Between a robot's forearm-roll drive and its wrist yoke there is a gap of 52 mm, which this part bridges as it rotates with them. The drive's output face is the datum: it has an 18 mm pilot 3 mm high, six M4 threads on a 28 mm circle, and a 3 mm dowel on that circle. The yoke's rear face lies 52 mm ahead on the same axis, with an 18 mm bore, four 5.5 mm holes on a 64 mm circle at 45 degrees to the dowel's direction, and a 3 mm dowel hole on that circle in line with the first. The forearm's cover ends 41 mm ahead in an opening of 84 mm and doesn't turn. A 5 mm cable runs through the middle. The hand bends the part with 27 N m and the drive twists it with up to 37 N m, outdoors; 100 a year.

Everything lies round one axis, so the hub is turned from 6061-T6: a 40 mm stem through the cover's opening, and a 92 mm flange for the yoke. The flange is 8.5 mm thick. It stays 2.5 mm ahead of the cover and overlaps its opening, which keeps most of the dirt out.

The six M4 screws go in from the yoke's end, before the yoke is fitted. Their heads sink 40 mm into 8 mm pockets and clamp the last 12 mm, so ordinary short screws do. The pockets weaken the stem, but it keeps about 4,600 mm³ of section modulus: 27,000 / 4,600 = 6 MPa.

A recess takes the drive's pilot, and a spigot of the hub's own centres the yoke. The dowels set the angle, with 0.1 mm of play, and the clamped faces carry the twist. A 14 mm bore passes the cable.

The model, in CadQuery:

```python
"""Wrist hub. z = 0 lies on the output face of the forearm-roll drive; z runs to the yoke."""

import cadquery as cq

ELBOW_Y = -68
WRIST_Y = -341
LEAD = 0.5  # lead-in chamfers
SLIP = 0.04  # comes off a pilot or a running shaft
PIN_GRIP = 0.02  # comes off the reamed hole of a bought pin
DOWEL_OUT, DOWEL_PLAY = 4, 0.1  # the dowels that clock a flange: how far they stand out, and their play in the other piece
CLEAR = {2.5: 2.9, 3: 3.4, 4: 4.5, 5: 5.5, 6: 6.6, 8: 9, 10: 11}
COUNTERBORE = {3: 6.5, 4: 8, 5: 10, 6: 11, 8: 15, 10: 18}

FOREARM_PLATE_Y = -62
YOKE_BACK = 71

WRIST_DRIVE_LENGTH = 88
WRIST_DRIVE_OUTPUT = (28, 4, 6)  # bolt circle, screw, count
WRIST_DRIVE_PILOT = 18
WRIST_DRIVE_DOWEL = 3

HUB_LENGTH = ELBOW_Y + FOREARM_PLATE_Y - WRIST_DRIVE_LENGTH - WRIST_Y - YOKE_BACK
HUB_CIRCLE = 64
HUB_GRIP = 12
HUB_BORE = 14

pilot, end = WRIST_DRIVE_PILOT / 2, HUB_LENGTH
circle, screw, count = WRIST_DRIVE_OUTPUT
yoke_face = cq.Workplane("XY", origin=(0, 0, end))

part = (
    cq.Workplane("XZ")
    .polyline([
        (pilot + LEAD, 0),
        (20, 0),
        (20, end - 8.5),
        (46, end - 8.5),
        (46, end),
        (pilot - SLIP / 2, end),
        (pilot - SLIP / 2, end + 2.5),
        (pilot - LEAD, end + 3),
        (HUB_BORE / 2, end + 3),
        (HUB_BORE / 2, 4),
        (pilot, 4),
        (pilot, LEAD),
    ])
    .close()
    .revolve(360, (0, 0), (0, 1))
)

# screws and dowel to the drive's output
part = (
    part.copyWorkplane(yoke_face)
    .polarArray(circle / 2, 180 / count, 360, count)
    .cboreHole(CLEAR[screw], COUNTERBORE[screw], end - HUB_GRIP)
    .copyWorkplane(cq.Workplane("XY"))
    .pushPoints([(circle / 2, 0)])
    .circle((WRIST_DRIVE_DOWEL + DOWEL_PLAY) / 2)
    .cutBlind(DOWEL_OUT + 1)
)

# tapped holes and dowel seat for the yoke
part = (
    part.copyWorkplane(yoke_face)
    .polarArray(HUB_CIRCLE / 2, 45, 360, 4)
    .hole(5)
    .copyWorkplane(yoke_face)
    .pushPoints([(HUB_CIRCLE / 2, 0)])
    .hole(3 - PIN_GRIP)
)

result = part
```
